Plugging in pushes the contacts of a 63 A plug backwards with 275 N, and this part must hold them, close their pockets and guide the cores in. With the shroud's floor as datum and angles from opposite the key, counterclockwise seen from the mouth, 14 mm barrels end 37 mm back at radius 18.25, at 0, 90, 180 and 270°, their 7.1 mm core holes 2 mm nearer the axis; a central 8 mm barrel has a 3.5 mm hole 0.75 mm off, towards 225°. The carrier's pockets end 41 back, widened to 16.2 mm (pilot 10.2) from 35.2, the pilot's with a slot at least 3.8 wide at 45°; fixing is to 7 mm bosses ending 14 back at radius 29.4, 135° and 315°, with 3.5 x 13 screws, inside a 68.4 mm bore that ends 20 back and, behind it, a grip that narrows to 59.5 mm at 44 back, for 20,000 plugs a year.

The cover works next to warm terminals under load, so it is PA6-GF30 V0, moulded open and shut.

A 3 mm plate closes the pockets. Two gusseted legs, 13 mm wide, reach forward to the bosses and end in feet 3 mm thick. Each screw carries 138 N and keeps 10 mm of its length in the boss.

A cup enters each pocket by 5.6 mm. It surrounds the last 1.6 mm of the barrel, centres it, and takes the push on its floor. 

Through each cup runs a funnel in line with the core hole, 9.2 mm wide in the plate and narrowing to 7.1 mm, so that loose strands are gathered; the pilot's narrows from 4.8 to 3.5 mm.

The legs alone would allow two positions. A 3 mm rib that enters the pilot pocket's slot leaves only one. Slots in the back core out the thick side of the large cups.

The part in CadQuery (millimetres):

```python
"""Carrier cover."""

import cadquery as cq

DRAFT, PLAY = 0.6, 0.2
PIN_CIRCLE_R = 18.25
PHASE_D = 8
EARTH_D = 10
PHASE_ANGLES, EARTH_ANGLE = (90, 0, 270), 180
BOSS_AT = 29.4
BOSS_Z = -14
BOSS_TURN = 135
BARREL_D = 14
PILOT_BARREL_D = 8
BARREL_Z = -37
WIRE_D = 7.1
PILOT_WIRE_D = 3.5
WIRE_X, PILOT_WIRE_X = -2, -0.75
PILOT_M = 3
PILOT_TURN = 45
POCKET_WALL, POCKET_Z, CARRIER_R, CUP_T, CUP_Z = 2.4, -41, 33.7, 0.9, -35.4
COVER_T, COVER_R, FOOT_T, LEG_W, ENTRY_D, PILOT_ENTRY_D = 3, 28, 3, 13, 9.2, 4.8
CARRIER_SCREW = (3.5, 13)
POLES = [(angle, PHASE_D) for angle in PHASE_ANGLES] + [(EARTH_ANGLE, EARTH_D)]


def turn(angle):
    return cq.Location(cq.Vector(0, 0, 0), cq.Vector(0, 0, 1), angle)


POLE_PLACES = [turn(angle) * cq.Location(cq.Vector(PIN_CIRCLE_R, 0, 0)) for angle, _ in POLES]


def level(z):
    return cq.Workplane("XY", origin=(0, 0, z))


def turned(*points):
    """An outline of (r, z) points, revolved about z."""
    return cq.Workplane("XZ").polyline(points).close().revolve(360, (0, 0, 0), (0, 1, 0))


back, hole = POCKET_Z - COVER_T, CARRIER_SCREW[0] + 2 * PLAY
entries = [(place, BARREL_D, WIRE_D, WIRE_X, ENTRY_D) for place in POLE_PLACES]
entries.append((turn(PILOT_TURN), PILOT_BARREL_D, PILOT_WIRE_D, PILOT_WIRE_X, PILOT_ENTRY_D))

# Two gusseted legs stand on the shell's bosses
cover = (
    level(POCKET_Z)
    .polarArray(BOSS_AT + 2, BOSS_TURN, 360, 2)
    .rect(17, LEG_W)
    .extrude(BOSS_Z - POCKET_Z, taper=DRAFT)
    .intersect(turned((0, BOSS_Z), (CARRIER_R, BOSS_Z), (CARRIER_R, BOSS_Z - FOOT_T), (COVER_R, POCKET_Z), (0, POCKET_Z)))
    .union(level(POCKET_Z).circle(COVER_R).extrude(-COVER_T))
)
cover = cover.cut(
    level(BOSS_Z - FOOT_T)
    .polarArray(BOSS_AT + 3, BOSS_TURN, 360, 2)
    .slot2D(6 + 2 * hole, 2 * hole)
    .extrude(back - BOSS_Z, taper=-DRAFT)
)
cover = cover.cut(level(BOSS_Z).polarArray(BOSS_AT, BOSS_TURN, 360, 2).circle(hole / 2).extrude(-FOOT_T))

# A rib beside the pilot's cup enters the slot of its pocket, so that the cover fits one way only
cover = cover.union(
    level(POCKET_Z)
    .transformed(rotate=(0, 0, PILOT_TURN))
    .rect(PILOT_BARREL_D / 2 + POCKET_WALL, PILOT_M, centered=(False, True))
    .extrude(BARREL_Z - PLAY - POCKET_Z, taper=DRAFT)
)

# Each cup enters its pocket, centres the barrel and keeps it in; its entry funnels down to the wire hole
for place, barrel, wire, wire_x, d in entries:
    seat = (barrel + PLAY) / 2
    cup = turned((0, BARREL_Z - PLAY), (seat, BARREL_Z - PLAY), (seat + PLAY / 2, CUP_Z), (seat + CUP_T, CUP_Z),
                 (seat + CUP_T + PLAY / 2, POCKET_Z), (0, POCKET_Z))
    entry = turned((0, BARREL_Z), (wire / 2, BARREL_Z), (wire / 2 + 0.1, BARREL_Z - 1.5), (d / 2, POCKET_Z),
                   (d / 2 + 0.1, back + 0.7), (d / 2 + 0.8, back), (0, back))
    cover = cover.union(cup.val().moved(place))
    cover = cover.cut(entry.val().moved(place * cq.Location(cq.Vector(wire_x, 0, 0))))

# cores out the thick side of each large cup
cover = cover.cut(
    level(back)
    .polarArray(PIN_CIRCLE_R + BARREL_D / 2 - 1.7, 0, 360, len(POLES))
    .slot2D(6, 1.8, 90)
    .extrude(BARREL_Z - back - POCKET_WALL, taper=DRAFT)
)

result = cover
```
